A toy robot holds a make-believe rifle in its right fist, and this is the rifle's outer half; the whole rifle may weigh 20 g and must not be able to shoot anything. The fist has an upright hole, 7.2 mm wide, centred on the rifle's seam and free for 20 mm down. It is 12.2 mm long at the seam, and its ends slope by 10 degrees, to 10.9 mm at its sides. The thumb stands 0.7 mm above the hole's rim, and the cuff 1.4 mm, from 9 mm behind the hole's middle. From the middle of the hole's rim a springy catch 3.2 mm high lies 8 mm down and stands 0.7 mm into the hole from behind at the seam, and 0.1 mm at the sides. The inner half takes two 2.6 x 8 mm screws, 63 mm forward and 13 up, and 10 back and 16.5 up, with sockets for 5.4 mm bosses that reach 2 mm past the seam. A child pulls the rifle out and pushes it back in; 100,000 a year.

Split along its length, the rifle gives two shallow ABS shells that open straight, with 1.4 mm walls to keep it light. It is 124 mm long. The muzzle has only a 1.5 mm recess with a closed floor, so nothing can be loaded.

The grip takes all the handling, so I leave it solid. Both halves together are 12 x 7 mm, with ends that slope like the hole's, and go 15 mm into the fist with 0.2 mm of play. The end is chamfered to find the hole.

A notch in the grip's rear edge, 0.75 mm deep at the seam and 0.2 mm at the sides, takes the catch, 8 mm down. Its flanks slope, so a firm pull should let go before anything breaks. The notch runs square to the seam and needs no slide.

This half has the two screw bosses. They stand 2 mm past the seam and line up the halves, and the screw heads stay on the inner side.

CAD program (CadQuery, mm):

```python
"""Rifle outer.

x runs forward and y up from the axis of the robot's shoulder, and z outward from the rifle's seam.
The middle of the rim of the fist's hole is at (82, -33.5, 0).
"""

import math
from itertools import combinations
import cadquery as cq

WALL, DRAFT, RIB_DRAFT = 1.4, 1.0, 0.6
SKY = 70  # higher than any moulding
PILOT_D, BOSS_D = 2.2, 5.4


def whole(half):
    """A symmetric outline or set of corners from its right half."""
    return half + [(-x, y) for x, y in half[::-1] if x]


def rect(x0, x1, y0, y1):
    return [(x0, y0), (x1, y0), (x1, y1), (x0, y1)]


def shift(points, dx, dy):
    return [(x + dx, y + dy) for x, y in points]


def stroke(path, width=0.9):
    """The outline of a panel line along a path."""
    ways = [cq.Vector(b[0] - a[0], b[1] - a[1]).normalized() for a, b in zip(path, path[1:])]
    sides = [(a + b) * (width / 2 / (1 + a.dot(b))) for a, b in zip(ways[:1] + ways, ways + ways[-1:])]
    return [(p[0] - s.y, p[1] + s.x) for p, s in zip(path, sides)] + [(p[0] + s.y, p[1] - s.x) for p, s in zip(path, sides)][::-1]


def shrink(points, by):
    """The outline moved inward."""
    sense = math.copysign(1, sum(a[0] * b[1] - a[1] * b[0] for a, b in zip(points, points[1:] + points[:1])))
    moved = []
    for before, p, after in zip(points[-1:] + points, points, points[1:] + points[:1]):
        a = cq.Vector(p[0] - before[0], p[1] - before[1]).normalized()
        b = cq.Vector(after[0] - p[0], after[1] - p[1]).normalized()
        way = (a + b) * (sense * by / (1 + a.dot(b)))
        moved.append((p[0] - way.y, p[1] + way.x))
    return moved


def fused(*bodies):
    first, *rest = [body.val() for body in bodies]
    return cq.Workplane(obj=first.fuse(*rest).clean())


def prism(outline, z0, z1, draft=DRAFT, true_at=None):
    """An extrusion that narrows by its draft from z0 to z1; the outline holds at z0, or at true_at."""
    if not draft:
        return cq.Workplane("XY", origin=(0, 0, z0)).polyline(outline).close().extrude(z1 - z0)
    lean = math.tan(math.radians(draft)) * math.copysign(1, z1 - z0)
    wires = []
    for z in (z0, z1):
        ring = shrink(outline, lean * (z - (z0 if true_at is None else true_at)))
        wires.append(cq.Wire.makePolygon([cq.Vector(x, y, z) for x, y in ring], close=True))
    return cq.Workplane(obj=cq.Solid.makeLoft(wires, True))


def taper(length):
    return abs(length) * math.tan(math.radians(RIB_DRAFT))


def turned(profile, x=0.0, y=0.0):
    """A profile (radius, z) revolved about an upright axis."""
    return cq.Workplane("XZ", origin=(x, y, 0)).polyline(profile).close().revolve(360, (0, 0, 0), (0, 1, 0))


def barrel(profile, at, full=False):
    """A profile (length, radius) revolved about a line in the parting plane: the half above it, or all of it."""
    return cq.Workplane("XY", origin=(0, at, 0)).polyline(profile).close().revolve(360 if full else 180, (0, 0, 0), (1, 0, 0))


def dome(x, y, z, r, high, foot=0.0):
    """A rivet head or knob of radius r that rises from z, on a shank that goes down to foot."""
    ball = (r * r + high * high) / (2 * high)
    root = r + (z - foot) * math.tan(math.radians(DRAFT))
    return (
        cq.Workplane("XZ", origin=(x, y, 0))
        .moveTo(0, foot)
        .lineTo(root, foot)
        .lineTo(r, z)
        .threePointArc((math.sqrt(ball * high - high * high / 4), z + high / 2), (0, z + high))
        .close()
        .revolve(360, (0, 0, 0), (0, 1, 0))
    )


def dot(a, b):
    return a[0] * b[0] + a[1] * b[1] + a[2] * b[2]


def facets(corners):
    """The planes (normal, distance) of a faceted block: its roof over the corners, and drafted sides round them."""
    roof, sides = [], []
    for a, b, c in combinations(corners, 3):
        p, q = [[v - u for u, v in zip(a, other)] for other in (b, c)]
        n = (p[1] * q[2] - p[2] * q[1], p[2] * q[0] - p[0] * q[2], p[0] * q[1] - p[1] * q[0])
        area = math.hypot(*n)
        if abs(n[2]) > 0.04 * area > 0:
            n = [v / math.copysign(area, n[2]) for v in n]
            if all(dot(n, k) <= dot(n, a) + 1e-6 for k in corners):
                roof.append((round(area, 6), n, dot(n, a)))
    for a, b in combinations(corners, 2):
        length = math.hypot(b[0] - a[0], b[1] - a[1])
        for way in (1, -1) if length else ():
            n = (way * (b[1] - a[1]) / length, way * (a[0] - b[0]) / length, 0)
            if all(dot(n, k) <= dot(n, a) + 1e-6 for k in corners):
                c, s = math.cos(math.radians(DRAFT)), math.sin(math.radians(DRAFT))
                n = (n[0] * c, n[1] * c, s)
                sides.append((round(length, 6), n, max(dot(n, k) for k in corners)))
    planes = []
    for size, n, d in sorted(sides, reverse=True) + sorted(roof, reverse=True):
        if all(dot(n, m) < 0.998 or size == other and dot(n, m) < 1 - 1e-9 for other, m, _ in planes):  # facets within 3.6 degrees are one
            planes.append((size, n, d))
    return [plane[1:] for plane in planes]


def block(corners, inset=0.0, blend=0.0):
    """A faceted armour block that stands on the parting plane under its corners (x, y, z), its edges blended.
    With an inset it is the room inside, which runs on below the floor."""
    depth = blend + 2 if blend else 1 if inset else 0
    planes = [(n, d - inset - blend) for n, d in facets(corners)] + [((0, 0, -1), depth)]
    faces = []
    for k, (n, d) in enumerate(planes):
        flat = cq.Plane(origin=tuple(v * d for v in n), normal=tuple(n))
        ring = [flat.toWorldCoords(p).toTuple() for p in rect(-900, 900, -900, 900)]
        for m, e in planes[:k] + planes[k + 1:]:
            kept = []
            for p, q in zip(ring, ring[1:] + ring[:1]):
                s, t = dot(m, p) - e, dot(m, q) - e
                kept += [p] if s <= 0 else []
                kept += [tuple(u + (v - u) * s / (s - t) for u, v in zip(p, q))] if s * t < 0 else []
            ring = kept
        ring = [p for p, q in zip(ring, ring[1:] + ring[:1]) if math.dist(p, q) > 1e-6]
        if len(ring) > 2:
            faces.append(cq.Face.makeFromWires(cq.Wire.makePolygon([cq.Vector(*p) for p in ring], close=True)))
    solid = cq.Solid.makeSolid(cq.Shell.makeShell(faces))
    if not blend:
        return cq.Workplane(obj=solid)
    skin = max(solid.shell([], blend).Shells(), key=lambda s: s.Area())
    return cq.Workplane(obj=cq.Solid.makeSolid(skin)).intersect(cq.Workplane("XY").rect(500, 500).extrude(SKY))


def slab(outline, high, bevel):
    """The corners of a flat-topped block with a bevelled edge."""
    return [(x, y, high - bevel) for x, y in outline] + [(x, y, high) for x, y in shrink(outline, bevel)]


def pilot(x, y, mouth, floor):
    """The hole in which a screw cuts its thread, with a lead-in."""
    r = PILOT_D / 2
    return turned([(0, mouth - 1), (r + 0.3, mouth - 1), (r + 0.3, mouth), (r, mouth + 0.4), (r - taper(floor - mouth), floor), (0, floor)], x, y)


def boss(x, y, tip):
    """A screw boss that hangs from the inside of a shell, cored to the wall."""
    profile = [(0, tip), (BOSS_D / 2 - 0.05, tip), (BOSS_D / 2, 0), (BOSS_D / 2 + taper(SKY - tip), SKY), (0, SKY)]
    return turned(profile, x, y).cut(pilot(x, y, tip, SKY + 1))


FIST_TOP = -33.5
RIFLE_AT, GRIP_W, GRIP_T, GRIP_CROWN, GRIP_END, GRIP_NOTCH = 82, 12, 7, 10, -48.5, -41.5
NOTCH = [(-3, -2), (-0.1, -2), (0.75, -1.05), (0.75, 1.05), (-0.1, 2), (-3, 2)]


def at_grip(outline):
    """The notch's outline, moved to the rear edge of the rifle's grip."""
    return shift(outline, RIFLE_AT - GRIP_W / 2, GRIP_NOTCH)


BORE_Z, SCOPE_Z, TUBE_Z = -20.5, -6.5, -31.5
RIFLE_SCREWS = [(145, BORE_Z, -2), (72, -17, -2)]
RIFLE_BLOCKS = [(slab(rect(92, 159, -27.3, -13.5), 6.6, 2.2), 0.6), (slab(rect(94, 161, -37.3, -24), 5, 1.5), 0.6),
                (slab([(56, -24), (62, -31.8), (97, -31.8), (97, -13), (58, -11)], 6.4, 1.2), 0.6),
                (slab(rect(86, 99, -26, -11.5), 8, 2), 0.6), (slab([(61, -16), (82, -16), (80, -3), (64, -1.5)], 5.2, 1.2), 0.6)]
MUZZLE = [(154, 0), (154.1, 4.5), (168.5, 4.5), (169.3, 5.8), (177, 5.4), (180, 4), (180.1, 2.8), (178.6, 2.7), (178.5, 0)]
SCOPE = [(78, 0), (78.1, 3.2), (84, 3.2), (85, 3.9), (88, 3.9), (89, 3.1), (91.5, 3.1), (93, 4.4), (97, 4.4), (97.1, 3), (95.8, 2.9), (95.7, 0)]
SIGHT, SIGHT_SLOT = [(131, -14), (155, -14), (150, -7), (134, -7)], rect(136, 149, -12, -10)
RIFLE_PIPES = [(103, 126, -20.5, 6.6, 1.2, 0), (101, 118, -31.5, 5, 1.6, 6), (63, 82, -23, 6.4, 1.9, 7)]  # from, to, height, face, radius, coils
COIL_PITCH, STOCK_RECESS, STOCK_LINE = 1.9, [(69.5, -9.6), (78.6, -9.6), (76.6, -4.8)], stroke([(63, -27.6), (83.5, -27.6), (86, -29.3), (93, -29.3)], 1)

inside = fused(
    *[block(c, WALL) for c, _ in RIFLE_BLOCKS],
    barrel(rect(150, 177, 0, 3.1), BORE_Z, full=True),
    barrel(rect(76, 94.4, 0, 1.8), SCOPE_Z, full=True),
)
kept = [boss(*s) for s in RIFLE_SCREWS]
half, rest = GRIP_W / 2, FIST_TOP + 0.8
grip = shift(whole([(half + 1.5, -29.5), (half + 1.5, rest), (half, rest), (half, GRIP_END + 1.4), (half - 1.2, GRIP_END)]), RIFLE_AT, 0)

rifle = fused(
    *[block(c, 0, blend) for c, blend in RIFLE_BLOCKS],
    barrel(MUZZLE, BORE_Z),
    barrel(SCOPE, SCOPE_Z),
    barrel([(160, 0), (160.1, 3.8), (164.3, 2.8), (164.5, 0)], TUBE_Z),
)
rifle = fused(
    rifle,
    prism(SIGHT, 0, 2).cut(prism(SIGHT_SLOT, 3, -1)),
    *[block(slab(rect(x, x + 3, -38, -27.8), 5.6, 0.6)) for x in (136, 143)],
)
rifle = rifle.union(prism(grip, 0, GRIP_T / 2, GRIP_CROWN).cut(prism(at_grip(NOTCH), -1, 5, -DRAFT, 0)))
rifle = rifle.cut(prism(STOCK_RECESS, 6, 4.8)).cut(prism(STOCK_LINE, 7, 6, 0))

for x0, x1, z, face, r, count in RIFLE_PIPES:
    coils = [((x0 + x1) / 2 + (k - (count - 1) / 2) * COIL_PITCH + dx, r + rise) for k in range(count) for dx, rise in ((-0.7, 0), (-0.25, 0.4), (0.25, 0.4), (0.7, 0))]
    pipe = barrel([(x0, 0), (x0, r), *coils, (x1, r), (x1, 0)], z).translate((0, 0, face - 0.3))
    rifle = fused(rifle, pipe, *[dome(x, z, face + 0.3, r + 0.6, r, face - 1) for x in (x0, x1)])

rifle = rifle.cut(cq.Workplane("XY", origin=(92.8, -18.75, 7.5)).rarray(2.2, 1, 4, 1).rect(1, 7.5).extrude(1.5))

# The inside of the shell, less the bosses that stay in it
room = inside
for post in kept:
    room = room.cut(post)
rifle = rifle.cut(room)

# What stands of the bosses beyond the parting plane
below = cq.Workplane("XY").rect(500, 500).extrude(-SKY)
for post in kept:
    rifle = rifle.union(post.intersect(below))

result = rifle
```
